- One of two alike floor plates of a small four-wheel robot car, 30 mm apart. Datum: plate centre, x across, y along.
- Tyres: 66 mm across, from x = ±54.4 outward, axles at y = ±56.7.
- Gearboxes stand on the lower plate from x = ±29.7 to ±48.5. At y = ±36.2 a tab 11.7 wide and 3 ± 0.3 thick passes down each side face and must close on the gearbox.
- Speed discs, 25 x 3, at x = ±22.6, y = ±56.7, with axes 11.5 above the lower plate.
- Standoffs, M3: (±42.6, -83.4) and (±45, 83.7).
- Circuit board screws, M3: (0, 56.7) and (±13, 113.8). A 17.4 x 5.8 plug passes at (0, 97.5).
- The upper plate carries 10 N of the buyer's boards, on M3 screws.
- Fit a 280 x 180 tray. Dry rooms.
- 40,000 a year; our presses stop at 80 mm.

The plate is far beyond the 80 mm presses, so it is laser cut from 3 mm acrylic, which also insulates the buyer's boards. One outline serves both levels.

It is 253 x 148 mm. The body narrows to 100 mm between the tyres, and the end pieces start at y = 92.3, 2.6 mm beyond them. With 10 N at the centre, the net section beside the middle windows is 90 mm wide and sees 330 / 135 = 2.4 MPa.

The inner tab openings are 3.5 x 12 mm, enough for 3.3 mm sheet. The outer ones are open notches, 12 mm wide and 1.65 mm deep, so half of a 3 mm tab stands out past the plate's edge. The land between is 18.5 mm, 0.3 less than the gearbox, so the tabs meet the gearbox before the plate.

The discs reach 1 mm below the upper face, and a cross-shaped opening clears each. A 20 mm hole passes the plug. The 4 mm holes and end slots take M3 screws in many places, and the rows of 5 x 9 mm windows do so with washers; two of the board's screws use an end slot.

The part in build123d (millimetres):

```python
"""Deck."""

import math
from build123d import *

SHEET = 3
DECK_L, DECK_W, BODY_W, WING_L = 253, 148, 100, 35
BUMPER_Y, BUMPER_SIDE, BUMPER_ANGLE = 92.3, 8.2, 32
BUMPER_R, NOSE_R, EDGE_R, CUT_R = 9, 85, 1, 0.6
AXLE_Y = 56.7
BIG_HOLE_D, BIG_HOLE_Y = 20, 97.5
HOLE_D, M3_CLEAR = 4, 3.4
CROSS_X, CROSS_LONG, CROSS_SHORT = 22.6, (7, 21), (15.5, 7.7)
AXLE_HOLE_PITCH = 9
WINDOW, WINDOW_X, WINDOW_Y, WINDOW_PITCH, WINDOWS = (5, 9), 17, 92, 8, 4
MID_WINDOW_AT = (15, -18)
CENTRE_HOLES_Y = (22, -1.4, -31)
SIDE_HOLES = [(42.6, -53), (45.2, 13.3)]
WING_SLOT, WING_SLOT_X = (5, 16), 48.7
PAIRED_HOLES = [(70.5, 7), (50, 96.7)]
WING_HOLE_X = 57.5
BUMPER_HOLES = [(7, 123), (46.8, 114), (58.5, 106.8)]
NOSE_SLOT, NOSE_SLOT_Y = (66, 4), 113.8
SKEW_SLOT, SKEW_SLOT_AT = (33, 3.6), (49.1, 105.1)
STANDOFFS_AT = [(42.6, -83.4), (45, 83.7)]
TAB_PLAY, SLOT_PLAY = 0.3, 0.5
LAND_RELIEF = 0.15  # slot and notch reach so far under the gearbox, so that the brackets always close on it
TAB_W = 11.7
MOUNT_X = -20.5
CASE_HALF = 9.4
NOTCH_X = 48.5
GEARBOX_X = NOTCH_X - CASE_HALF
BRACKET_Y = AXLE_Y + MOUNT_X
CORNERS = {"front left": (1, -1), "front right": (-1, -1), "rear left": (1, 1), "rear right": (-1, 1)}


def both_sides(*points):
    return [(side * x, y) for x, y in points for side in (1, -1)]


def both_ends(*points):
    return [(x, end * y) for x, y in points for end in (1, -1)]


def all_corners(*points):
    return both_ends(*both_sides(*points))


shoulder = (DECK_W / 2, BUMPER_Y + BUMPER_SIDE)
nose = (shoulder[0] - (DECK_L / 2 - shoulder[1]) / math.tan(math.radians(BUMPER_ANGLE)), DECK_L / 2)
slot = (SHEET + SLOT_PLAY, TAB_W + TAB_PLAY)
from_gearbox = CASE_HALF - LAND_RELIEF + slot[0] / 2
with BuildSketch() as bumper:
    Polygon((DECK_W / 2, BUMPER_Y), shoulder, nose, (-nose[0], nose[1]), (-shoulder[0], shoulder[1]), (-DECK_W / 2, BUMPER_Y), align=None)
    for level, radius in ((nose[1], NOSE_R), (shoulder[1], BUMPER_R), (BUMPER_Y, EDGE_R)):
        fillet([v for v in bumper.vertices() if abs(v.Y - level) < 1e-6], radius)
with BuildSketch() as cross:
    Rectangle(*CROSS_LONG)
    Rectangle(*CROSS_SHORT)
    fillet(cross.vertices(), CUT_R)
with BuildPart() as deck:
    with BuildSketch() as plan:
        Rectangle(BODY_W, 2 * BUMPER_Y)
        RectangleRounded(DECK_W, WING_L, EDGE_R)
        with PolarLocations(0, 2):
            add(bumper.sketch)
        fillet([v for v in plan.vertices() if abs(abs(v.X) - BODY_W / 2) < 1e-6], CUT_R)
        with Locations(*all_corners((GEARBOX_X + from_gearbox, BRACKET_Y), (GEARBOX_X - from_gearbox, BRACKET_Y))):
            Rectangle(*slot, mode=Mode.SUBTRACT)  # bracket notches and slots
        with Locations(*all_corners((CROSS_X, AXLE_Y))):
            add(cross.sketch, mode=Mode.SUBTRACT)  # room for the encoder discs
        with Locations(*all_corners(*[(WINDOW_X + k * WINDOW_PITCH, WINDOW_Y) for k in range(WINDOWS)]), *both_sides(MID_WINDOW_AT)):
            RectangleRounded(*WINDOW, CUT_R, mode=Mode.SUBTRACT)
        with Locations(*both_sides((WING_SLOT_X, 0))):
            RectangleRounded(*WING_SLOT, CUT_R, mode=Mode.SUBTRACT)
        with Locations(*both_ends((0, NOSE_SLOT_Y))):
            SlotOverall(*NOSE_SLOT, mode=Mode.SUBTRACT)
        for side, end in CORNERS.values():
            with Locations((side * SKEW_SLOT_AT[0], end * SKEW_SLOT_AT[1])):
                SlotOverall(*SKEW_SLOT, rotation=-side * end * BUMPER_ANGLE, mode=Mode.SUBTRACT)
    extrude(amount=SHEET)
    with Locations(*both_ends((0, BIG_HOLE_Y))):
        Hole(BIG_HOLE_D / 2)
    with Locations(*all_corners((AXLE_HOLE_PITCH, AXLE_Y), *PAIRED_HOLES), *both_ends((0, AXLE_Y)), *both_sides(*SIDE_HOLES, (WING_HOLE_X, 0)), *[(0, y) for y in CENTRE_HOLES_Y]):
        Hole(HOLE_D / 2)
    with Locations(*all_corners(*BUMPER_HOLES), *both_sides(*STANDOFFS_AT)):
        Hole(M3_CLEAR / 2)

result = deck.part
```
